The gripper of a sprue picker hangs 30 mm off the axis of the rotary table that turns it. This adapter joins the two. We need 300 a year.

Datum: the table's axis and face; y points away from the gripper.

- Table: a 20 mm pilot bore, 4 mm deep. M5 threads, 10 mm deep, at 24 mm radius, at 0, 90 and -90 degrees from y. A 4 mm pin hole at 45 degrees on the same radius.
- Gripper foot: 44 mm square, centred at y -30. It has two M5 screws 9 mm either side of that centre, across y, which stand 10 mm out. It has 4 mm pin holes at y -20 and -40.
- Position must repeat when the gripper is changed.
- Load: 130 N sideways, 368 mm from the table's face.

Two patterns, one on the axis and one 30 mm beside it, must keep their places under 130 N × 368 mm = 48 N·m. A plain disc does it, turned from 6061 and then drilled.

The disc is 88 mm across because the outermost pin lies at 40 mm radius, which leaves 2 mm of metal outside its hole. It is 13 mm thick, so the foot's screws get their full 10 mm of thread.

A turned pilot, 19.95 mm across and 3 mm high, centres it on the table. One 4 mm pin sets its angle, and two more locate the foot. All three are pressed into this part, so the gripper lifts off and returns to the same place. The table's screw heads are sunk 5.5 mm.

The rim is bevelled by 1 mm, so the foot would tip about the edge of the disc's flat face, 13 mm from its screws. The load is 355 mm from that face, and its 46 N·m pulls 3.55 kN on the pair, or 1.8 kN on each M5.

CAD program (build123d, mm):

```python
"""Gripper flange."""

from collections import namedtuple
from math import cos, radians, sin
from build123d import *

X = Vector(1, 0, 0)
LEAD = 0.5  # lead-in of bores, seats and shaft ends
PRESS = 0.02
TABLE_DOWEL_ANGLE = 45
GRIP_DOWEL_PITCH = 20
TABLE_PCD = 48
GRIP_OFFSET, GRIP_FLANGE_D, GRIP_FLANGE_T, TABLE_PILOT_D = -30, 88, 13, 20
GRIP_FOOT_PITCH = 18
GRIP_PILOT = 3


def polar(r, angle):
    return r * cos(radians(angle)), r * sin(radians(angle))


def span(width, middle=0):
    return middle - width / 2, middle + width / 2


def outline(plane, corners):
    """A polygon of corners (u, v) or (u, v, radius)."""
    with BuildSketch(plane) as sketch:
        Polygon(*[c[:2] for c in corners], align=None)
        for u, v, radius in [c for c in corners if len(c) > 2]:
            fillet(sketch.vertices().sort_by_distance((u, v, 0))[0], radius)
    return sketch.sketch


def spin(profile, along=X, at=(0, 0, 0), mode=Mode.ADD):
    """Revolves a profile of (position along the axis, diameter)."""
    plane = Plane(at, x_dir=along, z_dir=Plane(at, z_dir=along).x_dir)
    revolve(outline(plane, [(s, d / 2) for s, d in profile]), Axis(at, along), mode=mode)


Bore = namedtuple("Bore", "at along d depth through tap pitch tap_depth seat seat_depth lead fit", defaults=(0, 0, 0, 0, 0, 0, False))
PITCH = {3: 0.5, 4: 0.7, 5: 0.8, 6: 1, 8: 1.25, 10: 1.5, 12: 1.75, 16: 2}
TAP_DRILL = {3: 2.5, 4: 3.3, 5: 4.2, 6: 5, 8: 6.8, 10: 8.5, 12: 10.2, 16: 14}
CLEARANCE = {3: 3.4, 4: 4.5, 5: 5.5, 6: 6.6, 8: 9, 10: 11, 16: 17.5}
COUNTERBORE = {3: 6.5, 4: 8, 5: 9.5, 6: 11, 8: 14.5}


def clear(m, depth, along, points, seat=0):
    return [Bore(Vector(p), along, CLEARANCE[m], depth, True, seat=COUNTERBORE[m] if seat else 0, seat_depth=seat) for p in points]


def tapped(m, depth, along, points, through=False, pitch=None):
    drill = round(m - pitch, 1) if pitch else TAP_DRILL[m]
    pitch = pitch or PITCH[m]
    return [Bore(Vector(p), along, drill, depth + (0 if through else 3 * pitch), through, m, pitch, depth) for p in points]


def reamed(d, depth, along, points, through=True, lead=LEAD):
    return [Bore(Vector(p), along, d, depth, through, lead=lead, fit=True) for p in points]


def drill(holes):
    tools = []
    for h in holes:
        mouth = Plane(h.at, z_dir=h.along)
        tools += [Solid.make_cylinder(d / 2, deep, mouth) for d, deep in ((h.d, h.depth), (h.tap, h.tap_depth), (h.seat, h.seat_depth)) if d]
        if h.fit and not h.through and h.d < 12:
            tools.append(Solid.make_cylinder(round(h.d - 0.2, 1) / 2, h.depth + 1, mouth))  # the drill runs on under the reamer
        if h.lead:
            tools.append(Solid.make_cone(h.d / 2 + h.lead, h.d / 2, h.lead, mouth))
    add(tools, mode=Mode.SUBTRACT)


def at_x(x, points):
    return [(x, u, v) for u, v in points]


def grid(us, vs):
    return [(u, v) for u in us for v in vs]


TABLE_SPOTS = [polar(TABLE_PCD / 2, a) for a in (0, 90, -90)]
GRIP_FOOT_SPOTS = grid([0], span(GRIP_FOOT_PITCH))
TABLE_DOWEL_SPOT, GRIP_DOWEL_SPOTS = polar(TABLE_PCD / 2, TABLE_DOWEL_ANGLE), grid(span(GRIP_DOWEL_PITCH), [0])
GRIP_FLANGE_SCREWS = clear(5, GRIP_FLANGE_T, X, at_x(-GRIP_FLANGE_T, TABLE_SPOTS), seat=5.5)
TABLE_DOWEL = reamed(4 - PRESS, GRIP_FLANGE_T, X, at_x(-GRIP_FLANGE_T, [TABLE_DOWEL_SPOT]), lead=0.3)
GRIP_DOWELS = reamed(4 - PRESS, GRIP_FLANGE_T, X, [(-GRIP_FLANGE_T, GRIP_OFFSET + y, z) for y, z in GRIP_DOWEL_SPOTS], lead=0.3)
GRIP_FLANGE_HOLES = GRIP_FLANGE_SCREWS + TABLE_DOWEL + GRIP_DOWELS + tapped(5, GRIP_FLANGE_T, X, [(-GRIP_FLANGE_T, GRIP_OFFSET + y, z) for y, z in GRIP_FOOT_SPOTS], through=True)
GRIP_FLANGE_RIM = [(GRIP_PILOT, TABLE_PILOT_D - 0.05 - 2 * LEAD), (GRIP_PILOT - LEAD, TABLE_PILOT_D - 0.05), (0, TABLE_PILOT_D - 0.05), (0, GRIP_FLANGE_D - 2), (-1, GRIP_FLANGE_D),
                   (1 - GRIP_FLANGE_T, GRIP_FLANGE_D), (-GRIP_FLANGE_T, GRIP_FLANGE_D - 2)]

with BuildPart() as flange:
    spin([(GRIP_PILOT, 0), *GRIP_FLANGE_RIM, (-GRIP_FLANGE_T, 0)])
    drill(GRIP_FLANGE_HOLES)

result = flange.part
```
